Two piezo discs on a robot's water tank make mist. This part clamps them, in their soft holder, to the tank. Datum: midway between the disc axes on the tank's sealing face; X along the row, Z along the mist, Y away from the window glass, in mm.
- Disc axes at X ±14; each sprays from a 7 mm circle, and the mist must leave freely.
- The holder, 48 x 21, seals by a ring of 14.6 diameter round each axis when the clamping face is held at Z 4.9. The rings push back with about 39 N in all, and 0.6 of squeeze must largely remain.
- One tank boss, 5.2 across, starts at Y -3 and leans 20° toward +Y. It ends 6.7 up its axis and takes a 2.2 screw.
- Two tank ribs at X ±10.5 stand 13 from the boss axis, toward +Y.
- A trim ring ends at Z 8.4; its opening, 48 x 22 as seen along the boss axis, must look closed.
- Always damp. 120,000 a year.

Stiffness decides here: if the piece bends away from the sealing rings, the tank leaks. It is an ABS moulding, 3.4 mm thick, which fills the room up to the trim ring but for 0.1 mm. With half of the 39 N acting 14 mm from the screw, it bends at each disc axis by about 0.1 mm of the 0.6 mm squeeze. The load is steady, though, and over the years ABS creeps to about half its stiffness: the bend then nears 0.2 mm at the axes, and 0.35 mm at the far side of the rings, 21 mm from the screw. The holder has a ring on either face, and the two share this loss, so each keeps over 0.4 mm of its squeeze.

Seen along the screw, the outline is an oblong of 50.6 x 25.6 mm. It reaches behind the trim ring all round, so no gap shows, and its long edge lies close to the two ribs, which stop it turning on its single screw.

The mould opens along the screw, 20° off the mist. So the two mist openings are cones with a half angle of 25°, from 9 mm at the back to 12.2 mm at the face. That leaves 5° of draft on the steepest side, and widens the way for the mist. At the back, each opening is 2 mm wider than the 7 mm circle that sprays 1 mm behind it. The 0.2 mm of play at the ribs lets it shift by 0.25 mm, so the rim of a 7 mm opening would catch mist and drip. At 9 mm the rim stays at least 0.75 mm outside the circle, and still clears the sealing rings.

Screw head and tank boss meet flat seats square to the screw, 2 mm apart, so the screw isn't bent by the slanted plate.

The part in FreeCAD (millimetres):

```python
"""Nozzle cap. The floor of the trim ring's recess; it clamps holder and discs to the tank, which is then tight by itself.

Here Z runs along the screw, away from the tank. The brief's datum lies at (0, 2.84, 89.9), and its Z leans 20° from this one toward -Y.
"""

import math
import FreeCAD as App
import Part
from FreeCAD import Vector

DRAFT, FINE_DRAFT = 1, 0.5  # walls; ribs, bosses and bores
SMALL_CLEAR = 2.4
SMALL_BOSS = 4.8
HALF = 108
SPRAY_X = 107.7
RECESS_DEPTH = 10
SPRAY_TILT, INSERT_FLOOR, INSERT_SEAT_T = 20, 3.4, 2  # the mist meets the glass 110 ahead
NOZZLE_PITCH = 28
NOZZLE_D = 7
MIST_ROOM = 1  # all round the circle that sprays, so that the rim stays out of the mist when the cap shifts
NOZZLE_CAP_L = 50.6
NOZZLE_CAP_W = 25.6
INSERT_BACK = -INSERT_FLOOR
INSERT_SEAT_X = SPRAY_X - RECESS_DEPTH - INSERT_SEAT_T / math.cos(math.radians(SPRAY_TILT))  # where the nozzle cap's screw clamps
FLOOR = App.Placement(Vector(0, 0, SPRAY_X - RECESS_DEPTH), App.Rotation(Vector(1, 0, 0), SPRAY_TILT))  # in the middle of the cap's front face; z points along the mist


def lean(height, draft=FINE_DRAFT):
    return abs(height) * math.tan(math.radians(draft))


def oblong(length, width, z0, z1):
    """A block with round ends, length by width at z0, that narrows by the draft on the way up to z1."""
    x = (length - width) / 2
    r0 = width / 2
    r1 = r0 - lean(z1 - z0)
    section = Part.makePolygon([
        Vector(-x, -r0, z0),
        Vector(-x, r0, z0),
        Vector(-x, r1, z1),
        Vector(-x, -r1, z1),
        Vector(-x, -r0, z0),
    ])
    middle = Part.Face(section).extrude(Vector(2 * x, 0, 0))
    right = Part.makeCone(r0, r1, z1 - z0, Vector(x, 0, z0), Vector(0, 0, 1), 180)
    right = right.rotated(Vector(x, 0, 0), Vector(0, 0, 1), -90)
    left = right.rotated(Vector(0, 0, 0), Vector(0, 0, 1), 180)
    return middle.multiFuse([right, left]).removeSplitter()


def boss(d, z0, z1, draft=FINE_DRAFT):
    """A round boss or hole, d across at z0, that narrows toward z1."""
    return Part.makeCone(d / 2, d / 2 - lean(z1 - z0, draft), abs(z1 - z0), Vector(0, 0, z0), Vector(0, 0, z1 - z0))


NOZZLES = [(-NOZZLE_PITCH / 2, 0), (NOZZLE_PITCH / 2, 0)]


def beyond(frame, z):
    """A block that fills what lies beyond z in a frame."""
    block = Part.makeBox(3 * HALF, 3 * HALF, HALF - z, Vector(-1.5 * HALF, -1.5 * HALF, z))
    return block.transformed(frame.toMatrix())


deep, head = SPRAY_X - 2 * RECESS_DEPTH, INSERT_SEAT_X + INSERT_SEAT_T
cap = oblong(NOZZLE_CAP_L + 0.2, NOZZLE_CAP_W + 0.2, deep, SPRAY_X)
cap = cap.cut(beyond(FLOOR, 0))
cap = cap.fuse(boss(SMALL_BOSS + 3.4, INSERT_SEAT_X, head, DRAFT))  # square seats for the screw's head and the tank's boss
cap = cap.common(beyond(FLOOR, INSERT_BACK))
for x, y in NOZZLES:
    frame = FLOOR * App.Placement(Vector(x, y, 0), App.Rotation())
    bore = boss(NOZZLE_D + 2 * MIST_ROOM + 2 * lean(INSERT_FLOOR, SPRAY_TILT + 5), 0, INSERT_BACK, SPRAY_TILT + 5)
    cap = cap.cut(bore.transformed(frame.toMatrix()))
cap = cap.cut(boss(SMALL_BOSS + 0.2, SPRAY_X, head, DRAFT))
cap = cap.cut(boss(SMALL_BOSS + 1.1, deep, INSERT_SEAT_X, DRAFT))
cap = cap.cut(Part.makeCylinder(SMALL_CLEAR / 2, head - INSERT_SEAT_X, Vector(0, 0, INSERT_SEAT_X)))

result = cap.removeSplitter()
Part.show(result)
```
